Fixed to a cabinet's panel, this frame adds three fuses to a motor switch. Heights run up from the fuses' middle, depths from the panel; poles are 15.8 mm apart.

- Hold 10.3 x 38 mm fuses at depth 38.1, in clips at ±14, changed with a puller.
- Carry the clips on 6 x 1.52 mm straps that step from depth 26 to 19.5 at ±20.5. The upper three enter the switch, which ends at 21.6 (24.6 beyond depth 33).
- House three screw cages, 9.6 x 7.5 mm, at -30.6, with 6 mm of travel, for wires from below. Screws take 1.8 N m.
- Hinge a cover, shut at depth 47.4, on 4 mm pins 44.4 mm apart, at -32.6, depth 36.2. Its barbs catch at 21.5, depth 36.2, ±7.9 across.
- Stop the switch's rail latch at 21.4, passing its 10 mm tab below depth 6.2.
- 600 V, 30 A, IP20; 20,000 a year.

Live metal at 600 V sits in every pole, so the frame is moulded in flame-retardant PA6-GF30, which insulates and is stiff. Slides form both ends and the cover's hinge holes.

**Fuses.** End stops 39.3 mm apart at the fuse's axis leave 1.3 mm of play. Partitions rise to the shut cover and separate the clips. A gap 12 mm wide across the middle goes 3 mm behind the fuses' axes, so a puller can grip them. Small rests stop a fuse from being pushed through its clips.

**Terminals.** The cage pockets narrow from 10.5 to 9.8 mm, so their walls keep a 9.6 mm cage from turning with its screw. Slots between the pockets leave walls of about 1.9 mm in place of 5 mm of solid plastic.

**Fixing.** Two M4 panel screws sit beneath the outer fuses. Above them the back is cut away for the latch and a screwdriver.

**IP20** sets the size of the output's mouths. Unwired mouths of 8.2 x 8.9 mm would admit the tip of the test finger, and the live cages lie only 2.5 mm behind the end. So the mouths are 6.6 x 6 mm, at depths 13.4 to 19.4, without a flare, in collars that stand 2.5 mm out from the end. The cages then lie 5 mm deep, as behind the switch's own wire entries. The finger's tip, rounded to a radius of 4 mm, enters a width of 6.6 mm by 4 - √(4² - 3.3²) = 1.7 mm, and stops over 3 mm short of live metal.

The part in build123d (millimetres):

```python
"""Holder base. X runs across the poles, Y up and Z out from the panel; the fuses' middle, the brief's zero height, is at Y = -54.6."""

from build123d import *

PITCH, WALL, DRAFT = 15.8, 2, 0.6
POLES, PARTITIONS, STUDS = (-PITCH, 0, PITCH), (-PITCH / 2, PITCH / 2), (-PITCH, PITCH)
BAY = PITCH - WALL
BOTH, CUT = (1, -1), Mode.SUBTRACT
FIN_Y = 33
RAIL_Z = 7.5
RAIL_SLOT = 1.3
FLOOR_Z, LIP_Z = RAIL_Z + WALL, RAIL_Z - RAIL_SLOT
POCKET_Z = 11.3
NOTCH_W = 6.7
STRIP_Z = 21
STRIP_W = 6
MOUTH_W, MOUTH_Z, COLLAR_L = 6.6, (13.4, 19.4), 2.5  # the wire entries keep a finger 3 mm from live metal
CAGE_T = 1.21
CAGE_W = 7.2
LATCH_W = 10
HOLDER_W, HOLDER_Y, HOLDER_Z = 49.5, (-91.5, -33.2), (6, 44.3)
TOWER_W, SHOULDER_Y, EAR_Z, SLOT_W = 45.2, -85.5, 33, 2.4
MOUNT_Y, MOUNT_D, MOUNT_HOLE = -53.6, 8, 4.5  # two M4 panel screws, ISO 1207 or ISO 4762, with ISO 7092 washers
FUSE_D = 10.3
FUSE_Y = -54.6
FUSE_STOP = 19.7
DECK_Z, DECK_L, CLIP_Y, OUTPUT_Y, SCOOP_L, SCOOP_Z = 26, 18.2, 14, -85.2, 6, 35
STRAP_T = 1.52
STRAP_Z = STRIP_Z - STRAP_T
TOWER_POCKET_W, TOWER_POCKET_Y = CAGE_W + 2 * CAGE_T + 0.9, (OUTPUT_Y - 4.3, OUTPUT_Y + 4.3)
CLIP_T = 0.61
CLIP_H = 10
CLIP_Z = DECK_Z + STRAP_T
FUSE_Z = CLIP_Z + CLIP_T + CLIP_H
REST_Y, REST_Z = (8.2, 9.7), FUSE_Z - FUSE_D / 2 - 0.1  # rests keep a fuse from being pushed through its clips
COVER_Z = (47.4, 49.5)
HINGE_Y = -87.2
HINGE_Z = 36.2
HINGE_D = 4
HINGE_FLATS = 2.8
HINGE_X, HINGE_SNAP = 22.2, 0.5  # the skirts spring apart to let the pins' ends into their holes
ARM_W = 6
BARB_Z = 36.2
BARB = 0.95
BARB_RISE = 0.8


def drafted(sketch, z, mode=Mode.ADD, taper=DRAFT):
    """Extrudes an outline from z[0] to z[1]; it narrows on the way."""
    with BuildPart() as prism:
        extrude(sketch, abs(z[1] - z[0]), dir=(0, 0, 1), taper=taper)
    add(Pos(0, 0, z[0]) * (prism.part if z[1] > z[0] else prism.part.mirror(Plane.XY)), mode=mode)


def pad(width, y, z, xs=(0,), ends=(1,), mode=Mode.ADD, taper=DRAFT, r=0):
    """Drafted pads or pockets from y[0] to y[1], one at each of xs, at one end or both; r rounds their corners."""
    with BuildSketch() as outline:
        with Locations([(x, end * sum(y) / 2) for x in xs for end in ends]):
            Rectangle(width, abs(y[1] - y[0]))
        if r:
            fillet(outline.vertices(), r)
    drafted(outline.sketch, z, mode, taper)


def post(d, spots, z, mode=Mode.ADD):
    """Drafted round posts or holes."""
    with BuildSketch() as outline:
        with Locations(list(spots)):
            Circle(d / 2)
    drafted(outline.sketch, z, mode)


def across(points, width, xs=(0,), mode=Mode.ADD):
    """A (y, z) outline extruded across the poles, centred on each of xs."""
    with BuildSketch(*[Plane.YZ.offset(x - width / 2) for x in xs]) as outline:
        with BuildLine():
            Polyline(points, close=True)
        make_face()
    extrude(outline.sketch, width, dir=(1, 0, 0), mode=mode)


def lengthwise(width, z, y, mode=Mode.ADD, taper=DRAFT):
    """Pads or openings in an end face, one a pole, from y[0] to y[1]."""
    with BuildSketch(Plane((0, y[0], sum(z) / 2), (1, 0, 0), (0, y[1] - y[0], 0))) as outline:
        with Locations([(x, 0) for x in POLES]):
            Rectangle(width, z[1] - z[0])
    extrude(outline.sketch, abs(y[1] - y[0]), taper=taper, mode=mode)


rear, front = HOLDER_Z
span = lambda half: (FUSE_Y - half, FUSE_Y + half)
screws = [(x, FUSE_Y + end * CLIP_Y) for x in POLES for end in BOTH]
mounts = [(x, MOUNT_Y) for x in STUDS]
foot_y, tower_y = FUSE_Y - DECK_L + 1.8, FUSE_Y - FUSE_STOP - 1.8
with BuildPart() as base:
    with BuildSketch(Plane.XZ.offset(-HOLDER_Y[1])):
        with Locations((0, front)):
            Trapezoid(HOLDER_W, front, 90 - DRAFT, rotation=180, align=(Align.CENTER, Align.MIN))
    extrude(amount=HOLDER_Y[1] - HOLDER_Y[0])
    # The back stands clear of the panel, but for the feet
    pad(HOLDER_W + 2, (foot_y, HOLDER_Y[1] - 2.4), (0, rear), mode=CUT)
    pad(HOLDER_W + 2, (foot_y, HOLDER_Y[1] + 1), (0, 2.3), mode=CUT, taper=0)
    pad(LATCH_W + 0.6, (HOLDER_Y[1] - 3, HOLDER_Y[1] + 1), (0, LIP_Z + 0.2), mode=CUT)
    pad(2 * PITCH + TOWER_POCKET_W + 2.6, (HOLDER_Y[0] - 1, foot_y + 1), (0, rear), mode=CUT)
    with BuildSketch(mode=Mode.PRIVATE) as feet:
        with Locations([(x, HOLDER_Y[0]) for x in PARTITIONS]):
            Rectangle(PITCH - TOWER_POCKET_W - 0.1, foot_y - HOLDER_Y[0], align=(Align.CENTER, Align.MIN))
        fillet(feet.vertices().group_by(Axis.Y)[-1], 2.4)
    drafted(feet.sketch, (rear, 0))
    flanks = [s * (TOWER_W / 2 + 2) for s in BOTH]
    pad(7, (HOLDER_Y[0] - 1, SHOULDER_Y), (0, rear), flanks, mode=CUT)
    # Three terminal towers; the cover's flatted pins ride over their chamfers and snap into keyholes in the ears
    pad(SLOT_W, (HOLDER_Y[0] - 1, tower_y), (0, front), PARTITIONS, mode=CUT)
    pad(SLOT_W - 0.1, (tower_y - 1, foot_y - 1.5), (0, STRAP_Z - WALL), PARTITIONS, mode=CUT)
    pad(4.4, (HOLDER_Y[0] - 1, SHOULDER_Y), (rear, EAR_Z), flanks, mode=CUT)
    for xs, size, z in ((PARTITIONS, 2.7, front), ([s * (TOWER_W / 2 + 0.6) for s in BOTH], 2.8, EAR_Z)):
        with BuildSketch(mode=Mode.PRIVATE) as chamfers:
            with Locations([(x, HOLDER_Y[0]) for x in xs]):
                Rectangle(size, size, rotation=45)
        drafted(chamfers.sketch, (0, z), CUT)
    for s in BOTH:
        with BuildSketch(Plane.YZ.offset(s * (HINGE_X - 0.1))):
            with Locations((HINGE_Y, HINGE_Z)):
                Circle(HINGE_D / 2 + 0.1)
        with BuildSketch(Plane.YZ.offset(s * (HINGE_X + HINGE_SNAP))):
            with Locations((HINGE_Y, HINGE_Z)):
                Rectangle(HINGE_FLATS + 0.2, HINGE_Z - EAR_Z + 1, align=(Align.CENTER, Align.MAX))
        extrude(amount=s * 3, mode=CUT)
    pad(2.7, (SHOULDER_Y - 1.9, SHOULDER_Y - 0.2), (rear, POCKET_Z - 0.6), [s * (TOWER_W / 2 - 0.4) for s in BOTH], mode=CUT)
    # Fuse bays and terminal pockets
    pad(BAY, span(FUSE_STOP), (front, DECK_Z), POLES, mode=CUT)
    pad(WALL, span(FUSE_STOP + 0.5), (front, COVER_Z[0]), PARTITIONS)  # barriers between the clips; the cover shuts on them
    pad(HOLDER_W + 2, span(SCOOP_L), (COVER_Z[0], SCOOP_Z), mode=CUT)  # room for a fuse puller
    for end in BOTH:
        pad(BAY - 0.5, (FUSE_Y + end * DECK_L, FUSE_Y + end * (FUSE_STOP - 0.2)), (DECK_Z, STRAP_Z), POLES, mode=CUT)
        pad(STRIP_W, [FUSE_Y + end * y for y in REST_Y], (DECK_Z, REST_Z), POLES)
    pad(NOTCH_W, (FUSE_Y + DECK_L + 0.5, HOLDER_Y[1] + 1), (front, STRAP_Z), POLES, mode=CUT)
    pad(NOTCH_W, (OUTPUT_Y, FUSE_Y - DECK_L - 0.5), (front, STRAP_Z), POLES, mode=CUT)
    pad(TOWER_POCKET_W, TOWER_POCKET_Y, (front, POCKET_Z), POLES, mode=CUT)
    pad(TOWER_POCKET_W, (OUTPUT_Y + 5.6, tower_y), (front, POCKET_Z), POLES, mode=CUT)
    # Cored back with screw bosses
    pad(BAY, span(DECK_L - 1.8), (rear, DECK_Z - WALL), POLES, mode=CUT, r=0.8)
    pad(BAY - 0.2, (FUSE_Y, HOLDER_Y[1] - 2.5), (rear, STRAP_Z - WALL), POLES, mode=CUT)
    pad(TOWER_POCKET_W - 0.1, (FUSE_Y - FUSE_STOP, FUSE_Y), (rear, STRAP_Z - WALL), POLES, mode=CUT)
    pad(TOWER_POCKET_W - 0.2, (HOLDER_Y[0] + 2.6, FUSE_Y), (rear, POCKET_Z - WALL), POLES, mode=CUT)
    post(6.2, screws, (DECK_Z - 1, DECK_Z - 10.5))
    post(2.5, screws, (DECK_Z, DECK_Z - 9), CUT)
    post(11, mounts, (DECK_Z - 1, rear))
    post(MOUNT_D, mounts, (rear, 0))
    fillet([e for e in base.edges().group_by(Axis.Z)[0].filter_by(GeomType.CIRCLE) if e.radius > 3], 0.5)
    post(8.7, mounts, (DECK_Z, rear + WALL), CUT)
    post(MOUNT_HOLE + 0.2, mounts, (rear + WALL, 0), CUT)
    # Wire entries in collars, and beads for the cover's snap arms
    lengthwise(MOUTH_W + 3.2, (MOUTH_Z[0] - 1.7, MOUTH_Z[1] + 1.7), (HOLDER_Y[0], HOLDER_Y[0] - COLLAR_L))
    lengthwise(MOUTH_W, MOUTH_Z, (HOLDER_Y[0] - COLLAR_L, HOLDER_Y[0] + 2.8), CUT)
    y, z = HOLDER_Y[1], BARB_Z + BARB_RISE
    across([(y, BARB_Z), (y + BARB, z), (y + BARB, z + 0.4), (y, z + 2.4)], ARM_W, PARTITIONS)
    pad(WALL, (y, -FIN_Y), (FLOOR_Z, DECK_Z), PARTITIONS, taper=0)  # stops on the switch's barriers leave the arms room to bend

result = base.part
```
